- In a sprung monitor arm, the user turns this part to match the spring to the screen's weight.
- It stands upright in a cast aluminium housing. Datum: the seat at the bottom of a counterbore, 14 mm across, 5 mm below the crown of the housing's rounded top.
- Below the seat: a roof 3.5 mm thick with an 8.2 mm hole, then a chamber whose floor is 47.5 mm below the datum. The floor has a blind hole, 6.1 mm across and 3.5 mm deep.
- A guided nut, M8 × 1.25 with 18.8 mm of thread, must travel 20 mm in the chamber, down to 0.2 mm above the floor.
- A 0.5 mm washer and a thin M8 nut, locked in place under the roof, bear on it from below.
- The spring pushes the travelling nut down with up to 510 N when the arm is raised, and up with nearly as much when it is lowered. It acts on the nut 16 mm in front of the bolt's axis.
- Turned from above with a 6 mm hex key; nothing may stand above the crown.
- 100,000 a year.

The load reverses as the arm swings, so the bolt must be held both ways. Its head rests on the counterbore seat and takes the downward push; the thin nut under the roof takes the upward one.

It is headed from 23MnB4 bolt steel, thread-rolled, tempered and zinc-plated. At 510 N an M8 thread carries only 14 MPa in tension. But the spring acts 16 mm off the axis and tips the nut with up to 8.2 N·m. If the bolt had to take all of that, its 6.5 mm core would see about 310 MPa in bending; tempered to class 8.8, it yields at 640 MPa. The harder steel is there for this and for the key's socket, which will be used by people with varying care.

The head is 13 mm across and 5 mm high, so it ends level with the housing's crown. The 6 mm socket is 3.5 mm deep.

The M8 thread runs from 2.5 to 47 mm below the head. That serves the locked nut just under the roof and the travelling nut over its whole 20 mm, which takes 16 turns. Below it a plain 6 mm pilot, 3.5 mm long, enters the floor by 3 mm and keeps the long bolt upright when the nut is pushed sideways.

The part in OpenSCAD (millimetres):

```openscad
// Adjusting bolt.

$fn = 96;

BOLT_SEAT = 52.5;
FLOOR = 5;
PILOT_D = 6;
PILOT_END = 2;

BOLT_L = BOLT_SEAT - PILOT_END;
BOLT_RUN = BOLT_SEAT - FLOOR - 0.5;
BOLT = [
    [0, -BOLT_L],
    [PILOT_D / 2 - 0.4, -BOLT_L],
    [PILOT_D / 2, 0.4 - BOLT_L],
    [PILOT_D / 2, -BOLT_RUN],
    [3.4, -BOLT_RUN],
    [4, 0.6 - BOLT_RUN],
    [4, 0],
    [6.5, 0],
    [6.5, 4.5],
    [6, 5],
    [0, 5]
];
SOCKET_FLATS = 6;
SOCKET_START = 1.5;
SOCKET_END = 5;

eps = 0.01;

module socket() {
    translate([0, 0, SOCKET_START])
        cylinder(d = SOCKET_FLATS / cos(30), h = SOCKET_END - SOCKET_START + eps, $fn = 6);
}

difference() {
    rotate_extrude() polygon(BOLT);
    socket();
}
```
